Between a servo's circuit board and its metal cover, something must carry a few watts from the transistors to the cover, insulate the solder joints and stop the board rattling. The cover's pocket is 37 x 17.2 mm with corners cut by 5.9, and its floor lies 2.2 mm below the board. The transistors hang about 1 mm below the board. With x from the middle of the pocket, the lead is soldered in holes that begin at x = 13.85 and bends away toward +x under the board, where it needs free room. The piece must stay in the cover while the cover is fitted from below; 3,000 are needed a year.

The gap under the transistors is about 1.2 mm and varies with their solder, so the piece has to be soft. Filled silicone sheet conducts heat, insulates and gives way. At 1.5 mm thick it is pressed in by roughly 0.3 mm under each transistor. That gives contact and steadies the board without bending it.

Flat sheet and a plain outline suit a steel-rule die, which is cheap enough for 3,000 a year. The outline follows the pocket with 0.3 mm free at the sides and end, so that the squeezed silicone has somewhere to go and the pad drops in without care.

It stops at x = 11, nearly 3 mm short of the lead's holes, which leaves the cores room to bend. The sheet's own tack holds it in the pocket.

CAD program (build123d, mm):

```python
"""Thermal pad."""

from build123d import *

ROOM_R = 3.2
WELL_L = 37
WELL_W = 17.2
WELL_CUT = 5.9
PAD_T, PAD_PLAY, PAD_END = 1.5, 0.3, 11  # the transistors sink about 0.3 into the pad, which keeps the board from rattling


def octagon(length, width, cut, radius):
    with BuildSketch() as outline:
        Rectangle(length, width)
        chamfer(outline.vertices(), cut)
        fillet(outline.vertices(), radius)
    return outline.sketch


def well(inset=0):
    """The pocket in the bottom cover."""
    return octagon(WELL_L - 2 * inset, WELL_W - 2 * inset, WELL_CUT, ROOM_R)


with BuildPart() as pad:
    extrude(well(PAD_PLAY), PAD_T)
    split(bisect_by=Plane.YZ.offset(PAD_END), keep=Keep.BOTTOM)

result = pad.part
```
